Design the arm that holds one motor of a 5-inch quadcopter; 2,000 are needed a year. Its root is clamped between two flat rings by M3 screws: one at the datum, and two 20.9 mm behind it and 22.3 mm to either side, each shared with the neighbouring arm, which takes the other half of the screw. The rings grip the arm up to 8.5 mm ahead of the datum. The motor's axis is 74.4 mm ahead, with four M2 screws on a 12 mm circle at 45° to the arm, or two M3 screws 16 mm apart; its shaft end, with a 6 mm clip, stands 1.7 mm below the seat. A hard landing pushes the motor up with 75 N and must not bend the arm. The arm should meet obstacles before the 25.6 mm motor bell does, at 45° to one side of its length, and one shape must serve left and right.

Bending at the edge of the rings sizes this piece. The lever is 74.4 - 8.5 = 66 mm, so 75 N gives 4,950 N·mm. A shank 8 mm wide and 3 mm thick has a section modulus of 12 mm³ and sees 412 MPa. 7075-T6 yields near 500 MPa; 6061, at about 275 MPa, would stay bent.

The arm is laser-cut from flat sheet and has no top or bottom, so turning it over makes the other hand. The root forks into two prongs that end in half holes round the shared screws, 0.2 mm short of the midline. Radii of 25 mm widen the shank into the fork, where the corner hole takes material away.

At the motor, a 6.6 mm hole clears the shaft's clip. Two of the M2 holes run out as slots to the M3 pair. A tip swept to one side reaches 19 mm from the motor's axis, 6 mm beyond the bell.

The part in build123d (millimetres):

```python
"""Arm. Origin on the corner screw, at half thickness. The prongs end in half holes round the mid-side screws."""

import math
from build123d import *

WHEELBASE = 235
ARM_T = 3
CORNER, MID_SIDE = 30.5, 31.5  # screw places from the centre
RING_SIDE = 34
M3_CLEAR = 3.2
M2_CLEAR = 2.2
ROOT_R = CORNER * math.sqrt(2)
ARM_L = WHEELBASE / 2 - ROOT_R  # corner screw to motor
SHANK_W, PRONG_IN, PRONG_OUT, PRONG_GAP = 8, 27.5, 35, 0.2
MOTOR_PAD = [(-9.5, -SHANK_W / 2, 6), (-5, -7.3, 5), (12, -14.5, 1.5), (14.3, -12.2, 1.5), (9.3, 1.7, 8), (5.8, 7.2, 8), (-2.5, 10.5, 8), (-8, 10.5, 3), (-13, SHANK_W / 2, 6)]
MOTOR_CIRCLE, MOTOR_CIRCLE_M3, MOTOR_CENTRE_HOLE = 12, 16, 6.6  # motor faces: 4 x M2 on 12, 2 x M3 on 16


def turned(x, y, angle):
    a = math.radians(angle)
    return x * math.cos(a) - y * math.sin(a), x * math.sin(a) + y * math.cos(a)


def mirrored(corners):
    """The corners of the other half of an outline, in running order."""
    return [(x, -y, r) for x, y, r in reversed(corners)]


def outline(corners):
    """A face through corners (x, y, radius)."""
    with BuildSketch() as sketch:
        points = [c[:2] for c in corners]
        area = sum(a[0] * b[1] - b[0] * a[1] for a, b in zip(points, points[1:] + points[:1]))
        Polygon(*(points if area > 0 else points[::-1]), align=None)
        for x, y, r in corners:
            if r:
                fillet(sketch.vertices().sort_by_distance((x, y, 0))[0], r)
    return sketch.sketch


MOTOR_HOLES = [turned(MOTOR_CIRCLE / 2, 0, a) for a in (45, 135, 225, 315)]

prong = [(PRONG_IN, PRONG_GAP, 0.5), (PRONG_OUT, PRONG_GAP, 0.5), (RING_SIDE, 8, 20), (RING_SIDE, RING_SIDE - SHANK_W / math.sqrt(2), 25)]
prong = [(*turned(x - CORNER, y - CORNER, -45), r) for x, y, r in prong]
crotch = ((PRONG_IN - CORNER) * math.sqrt(2), 0, 9)
notch = turned(MID_SIDE - CORNER, -CORNER, -45)
with BuildPart() as arm:
    with BuildSketch():
        add(outline([crotch, *prong, *[(ARM_L + u, v, r) for u, v, r in MOTOR_PAD], *mirrored(prong)]))
        with Locations((0, 0), notch, (notch[0], -notch[1])):
            Circle(M3_CLEAR / 2, mode=Mode.SUBTRACT)
        with Locations((ARM_L, 0)):
            Circle(MOTOR_CENTRE_HOLE / 2, mode=Mode.SUBTRACT)
            with Locations(*MOTOR_HOLES):
                Circle(M2_CLEAR / 2, mode=Mode.SUBTRACT)
            with PolarLocations((MOTOR_CIRCLE + MOTOR_CIRCLE_M3) / 4, 2, -45):
                SlotCenterToCenter((MOTOR_CIRCLE_M3 - MOTOR_CIRCLE) / 2, M2_CLEAR, mode=Mode.SUBTRACT)
            with PolarLocations(MOTOR_CIRCLE_M3 / 2, 2, -45):
                Circle(M3_CLEAR / 2, mode=Mode.SUBTRACT)
    extrude(amount=ARM_T / 2, both=True)

result = arm.part
```
